- Sits on the middle pin of each stage of a folding scissor lift and acts as the lift's lower-height limit: the five must meet before anything else does.
- Pin: 12 mm diameter, horizontal, with links starting 60 mm either side of its middle.
- A cable clip occupies the pin from 34.5 to 59.5 mm on one side.
- Folded normally, the five pins lie one above another, 30 mm apart. They must never come closer than 29 mm.
- It must not wander along the pin.
- Load: up to 760 N of lifting force on the folded lift, if the hoist overruns.
- 600 a year, used indoors.

The pins turn with their links as the lift folds, so the stop must work at any angle. Round collars do: two cylinders always meet at one diameter. At 29.5 mm they stay 0.5 mm apart in normal use and touch before the 29 mm limit.

The spacer is turned from 6061-T6 bar, 68 mm long. It ends 34 mm from the middle, just short of the cable clip. Two collars, each 12 mm wide, sit at the ends, where they keep the stacked stages level.

Between them the body narrows to 20 mm. That saves about 44 g apiece, and it makes room for a set screw. The M4 × 5 screw grips the pin and stands 1 mm proud of the waist, still well below the collars, so it never touches the neighbour.

The bore is 12.1 mm, so the spacer slides along the pin during assembly.

CAD program (build123d, mm):

```python
"""Centre spacer. The collars of all five meet as the hard stop, 2.5 mm below the stowed height.

Drawn on end: the horizontal pin's axis is z here, and its middle is at z = 0."""

from build123d import *

RIGHT = (1, 0, 0)
BACK = (0, 1, 0)


def pair(half, about=0):
    return [about - half, about + half]


def grid(xs, ys, zs):
    xs, ys, zs = (v if isinstance(v, (list, tuple, range)) else [v] for v in (xs, ys, zs))
    return [(x, y, z) for x in xs for y in ys for z in zs]


LEAD_IN = 0.4
SPACER_D, SPACER_WAIST, SPACER_SPAN, SPACER_COLLAR = 29.5, 20, 68, 12
PIN_BODY = 12


def facing(point, out, x=None):
    return Plane(point, x_dir=x or (BACK if abs(out[0]) > 0.9 else RIGHT), z_dir=out)


def boss(points, out, d, height, mode=Mode.ADD):
    with Locations([facing(p, out).location for p in points]):
        Cylinder(d / 2, abs(height), align=(Align.CENTER, Align.CENTER, Align.MIN if height > 0 else Align.MAX), mode=mode)


def drill(points, out, d, depth):
    """Holes in the face that looks along out."""
    boss(points, out, d, -depth, Mode.SUBTRACT)


def turned(start, steps, bores=()):
    """A revolved body with chamfered corners. steps: (diameter, up to z); bores: (diameter, from z, to z)."""
    with BuildSketch() as half:
        for (d, z1), z0 in zip(steps, [start] + [z for _, z in steps]):
            with Locations((0, z0)):
                Rectangle(d / 2, z1 - z0, align=Align.MIN)
        for d, z0, z1 in bores:
            with Locations((0, z0)):
                Rectangle(d / 2, z1 - z0, align=Align.MIN, mode=Mode.SUBTRACT)
        face = half.face()
        short = [v for e in face.edges() if e.length < 2 * LEAD_IN for v in e.vertices()]
        proud = [v for v in face.vertices() if v.X > 0.1 and v not in short and sum(face.is_inside(p) for p in grid(pair(0.01, v.X), pair(0.01, v.Y), 0)) == 1]
        if proud:
            chamfer(proud, LEAD_IN)
    revolve(Plane.XZ * half.sketch, Axis.Z)


end = SPACER_SPAN / 2
with BuildPart() as spacer:
    turned(-end, [(SPACER_D, SPACER_COLLAR - end), (SPACER_WAIST, end - SPACER_COLLAR), (SPACER_D, end)], [(PIN_BODY + 0.1, -end, end)])
    drill([(SPACER_WAIST / 2, 0, 0)], RIGHT, 4, SPACER_WAIST / 2)

result = spacer.part
```
